Both one-way valves of a small air pump, and the seal round them, are to be one part between a plate and a flat cover. The plate has a recess 12 x 18 mm and 0.8 mm deep, with 5.4 mm corners; from its centre, the 1.6 mm inlet port is in the cover at y = -3.4 and the 1.6 mm outlet port in the plate at y = 3.4, y being the long way, and opposite each port is a pocket 5.6 mm long in x and 4.6 mm wide for the valve to open into. A 1.9 mm dowel stands at x = 5.8; the valves open and shut 75 times a second, hold back up to 0.06 MPa and must open at very slight suction, and the pump's maker needs 20,000 parts a year.

A flap that opens at slight suction has to be soft and light, and the seal round it has to be soft too. One sheet of silicone does both. It is compression-moulded, parted through its middle.

The sheet is 1 mm thick in a 0.8 mm gap, so it is squeezed by 20%. At 11 x 17 mm it leaves 0.5 mm at each side for the rubber to spread into. Its 4 mm corners come within about 0.13 mm of the recess's rounder ones and centre it.

Each flap is a 3 mm disc on a 2 mm tongue, in a window 5.6 mm long. It overlaps its port by 0.7 mm all round. The window ends where the pocket does, so the tongue's root is clamped flat and holds the flap on its seat. Flaps are 0.5 mm thick and flush with the face their port is on. Closed, a flap carries only 0.06 x π/4 x 1.6² = 0.12 N.

A notch for the dowel keeps the sheet from going in end for end. Turned over about the short axis through the notch it is the same again, so either face may lie up.

The part in build123d (millimetres):

```python
"""Valve sheet."""

from build123d import *

RUBBER_T = 1
RUBBER_D = 17
SHEET_W = 11
PORT_Y = 3.4
FLAP_L = 2.8
FLAP_T = 0.5
DOWEL_D = 2
DOWEL_X = 5.8

with BuildPart() as sheet:
    with BuildSketch():
        RectangleRounded(SHEET_W, RUBBER_D, 4)
        with GridLocations(0, 2 * PORT_Y, 1, 2):
            RectangleRounded(2 * FLAP_L, 5, 1.5, mode=Mode.SUBTRACT)
        with Locations((DOWEL_X, 0)):
            Circle(DOWEL_D / 2 + 0.1, mode=Mode.SUBTRACT)
    extrude(amount=RUBBER_T)
    for y, z in ((-PORT_Y, RUBBER_T - FLAP_T), (PORT_Y, 0)):  # each flap is flush with the face that its seat is on
        with BuildSketch(Plane((0, y, z))):
            Circle(1.5)
            Rectangle(4, 2, align=(Align.MAX, Align.CENTER))
        extrude(amount=FLAP_T)

result = sheet.part
```
